- Parts two upper lockers from two lower ones in a delivery robot's welded aluminium cabinet.
- Carries two parcels of 10 kg, one each side of the middle.
- Datum: the cabinet's middle; x toward the doors, y along the cabinet.
- End walls: inner faces at y = ±338. Back frame: inner face at x = -214.5. Door frames above and below: x = 194 to 196. Upright dividers above and below at y = 0; they meet the shelf as far as x = 123, and stand 7 clear of it from there to the door frames, which leaves room for the leads' bushing.
- Doors above and below are 5 apart, with outer faces at x = 222; the shelf closes that gap, but for the clearance that the doors need to swing.
- Two hinge rods of 6 pass at x = 212, y = ±309.5.
- Six leads of 2.5 to 4.5 pass at x = 158, y = 0, in a bushing for a 25 mm hole.
- Spilt food and wet parcels. 30 a year.

Walls, frames and dividers hold each half of the shelf on all four sides, so a plain sheet will do. 5052 welds to the rest of the cabinet and folds well. At 2 mm, 100 N spread over a bay of about 337 x 408 sags it by some 1 mm; 1.5 mm sheet would sag 2.4 times as far.

At each end wall a flange 18 deep gives room for spot welds. Both hang down, so the upper lockers keep a flat floor. They stop 1 short of door frame and back frame, which keeps the corners free for those parts.

The sheet runs on past the door frames to x = 219.5, 2.5 behind the doors' faces. There it closes the gap between the rows, but for the 1.5 above and below that the doors need to swing, and steadies the hinge rods in holes of 6.4. A 25 mm hole takes the leads' bushing.

Hands meet the front edge when a door is open, for it stands 23.5 proud of the door frames, and a square one could cut. So it is broken by 0.3 above and below, before the cabinet is coated.

The part in CadQuery (millimetres):

```python
"""Shelf."""

from math import sqrt
import cadquery as cq

SIDES = (1, -1)  # left, right
EDGE_BREAK = 0.3  # cut edges that a hand meets are broken by so much before coating
COVER_GAP = 4
BUSHING_D = 25  # cable bushings
CAB_L = 680
CAB_HALF = 222
THICK, THIN = 2, 1.5  # aluminium sheet
LAP = 18
INSIDE = CAB_L / 2 - THICK
SILL_X = CAB_HALF - THICK - 0.5  # where floor and shelf end under the doors
BACK_X = -CAB_HALF + THIN + COVER_GAP
FRAME_X = 196
POST_WAY_X = 158
DOOR_W = 320
DOOR_GAP = 3
HINGE_X = 212
HINGE_INSET = 12
ROD_D = 6
HINGE_Y = DOOR_GAP / 2 + DOOR_W - HINGE_INSET

back, end = BACK_X + THICK, INSIDE - 2 * THICK
plate = (
    cq.Workplane("XY")
    .box(SILL_X - back, 2 * end, THICK, centered=(False, True, False))
    .translate((back, 0, 0))
    .edges("|Y and >X")
    .chamfer(EDGE_BREAK)  # the front edge, above and below
)

# for the hinge rods and the wires
ways = (
    cq.Workplane("XY")
    .pushPoints([(HINGE_X, s * HINGE_Y) for s in SIDES])
    .circle((ROD_D + 0.4) / 2)
    .extrude(THICK)
    .union(cq.Workplane("XY").center(POST_WAY_X, 0).circle(BUSHING_D / 2).extrude(THICK))
)

# a flange that hangs from the plate's side, with inside bend radius THICK
inner, outer = THICK, 2 * THICK
tip = THICK - LAP
flange = (
    cq.Workplane("YZ", origin=(back + 1, 0, 0))
    .moveTo(-end, THICK)
    .threePointArc((-end - outer * sqrt(0.5), -THICK + outer * sqrt(0.5)), (-INSIDE, -THICK))
    .lineTo(-INSIDE, tip)
    .lineTo(-INSIDE + THICK, tip)
    .lineTo(-INSIDE + THICK, -THICK)
    .threePointArc((-end - inner * sqrt(0.5), -THICK + inner * sqrt(0.5)), (-end, 0))
    .close()
    .extrude(FRAME_X - THICK - 1 - (back + 1))
)

result = plate.cut(ways).union(flange).union(flange.mirror("XZ"))
```
